Behind a propeller drive, two shaft seals sit in an open pocket and must not creep out. Measure from the drive housing's aft face, in mm.

- Seal pocket: 18 diameter, with the outer seal flush with the face.
- Shaft: 10 diameter, turning at up to 2,000 rpm.
- Housing: three M3 threads on radius 13, every 120°.
- The assembled drive slides through a 36 bore.
- The propeller hub turns 5 behind the face.
- Pressure inside the hull may exceed the outside by 0.1 MPa on deck.
- Sea water; 12 a year.

The outward force is small: 0.1 MPa on the seal's 176 mm² ring is 18 N, shared by three screws. Space decides the shape.

A flat ring 3 mm thick leaves 2 mm to the turning hub, provided the screw heads are sunk. An M3 countersink is 1.7 mm deep and fits in that thickness. The outside is 35.4 mm, so the ring passes the 36 mm bore with 0.3 mm a side and still leaves 1.3 mm of metal beyond the countersinks.

The 11 mm hole clears the shaft by 0.5 mm a side and covers the seal from radius 5.5 to 9 mm.

The ring is laser cut from 6061-T6 and countersunk. It is then tumbled and hard anodised against sea water.

The model, in CadQuery:

```python
"""Seal retainer."""

import cadquery as cq

DRIVE_NOSE_D = 36
SHAFT_D = 10
RETAINER_T, RETAINER_SCREW_R = 3, 13
CLEARANCE = {2.5: 2.9, 3: 3.4, 4: 4.5, 5: 5.5, 6: 6.6, 8: 9}
SUNK_HEAD = 2.24  # times the thread, ISO 10642

result = (
    cq.Workplane("XY")
    .circle((DRIVE_NOSE_D - 0.6) / 2)
    .circle((SHAFT_D + 1) / 2)
    .extrude(RETAINER_T)
    .faces(">Z")
    .workplane(origin=(0, 0, RETAINER_T))
    .polarArray(RETAINER_SCREW_R, 90, 360, 3)
    .cskHole(CLEARANCE[3], SUNK_HEAD * 3, 90)
)
```
